We need the member that carries two deck posts across the chassis box of a cargo cart. Measure from the box's middle. The side walls' inner faces lie at 198 mm each side, and the member ends on them. Its top lies against the underside of the lid flange.

The posts stand at 170 mm each side. Each screws into a steel bush with a 20 mm head above the member and a shank 15.8 mm across and 25 mm long, which passes down through it. On one of the two members a lug for a tray stay sits on the side face, 146 mm from the middle. It pulls with 110 N while the tray hangs open, and briefly with up to about 460 N as the tray starts to sink.

Each post presses down with up to 500 N, and three times that when the cart hits a sill. The box is closed but may see damp. We build 400 a year.

The load comes down close to the walls, so this is a short lever and a light tube will do. I take square S235 tube, 25 x 25 x 1.5 mm, sawn to 395.8 mm, which leaves 0.1 mm at each wall for welding.

Its 25 mm height equals the bush's shank, so the bush can be welded to both the upper and the lower wall and stands upright without a gusset. That asks for one 16 mm hole through both walls at 170 mm each side.

The weakest section is at those holes. With 1,500 N on each post, 28 mm from the wall, the moment is 42 N m. The drilled section has about 444 mm³, so it sees 95 MPa even if the bush is counted as nothing. The flat side also takes the stay's lug without any shaping.

The model, in build123d:

```python
"""Post crossmember."""

from build123d import *

SIDES = (-1, 1)  # left, right
WELD_GAP = 0.1  # fit-up of welded pieces
WALL_T = 2  # the box's side walls
TUBE, TUBE_T, TUBE_R = 25, 1.5, 3  # square frame tube
BOX_W = 400
INNER_W = BOX_W - 2 * (WALL_T + WELD_GAP)
POST_Y = 170
BUSH_SHANK = 16
BUSH_HOLES = [(s * POST_Y, BUSH_SHANK, BUSH_SHANK) for s in SIDES]


def band(length, width, radius, wall):
    with BuildSketch() as face:
        RectangleRounded(length, width, radius)
        RectangleRounded(length - 2 * wall, width - 2 * wall, radius - wall, mode=Mode.SUBTRACT)
    return face.sketch


def round_holes(points, diameter, plane=Plane.XY):
    with BuildSketch(plane) as face:
        with Locations(*points):
            Circle(diameter / 2)
    return face.sketch


length = INNER_W
holes = BUSH_HOLES

with BuildPart() as tube:
    extrude(Plane.YZ * band(TUBE, TUBE, TUBE_R, TUBE_T), length / 2, both=True)
    for x, top, bottom in holes:
        if top:
            extrude(round_holes([(x, 0)], top), TUBE, mode=Mode.SUBTRACT)
        extrude(round_holes([(x, 0)], bottom), -TUBE, mode=Mode.SUBTRACT)

result = tube.part
```
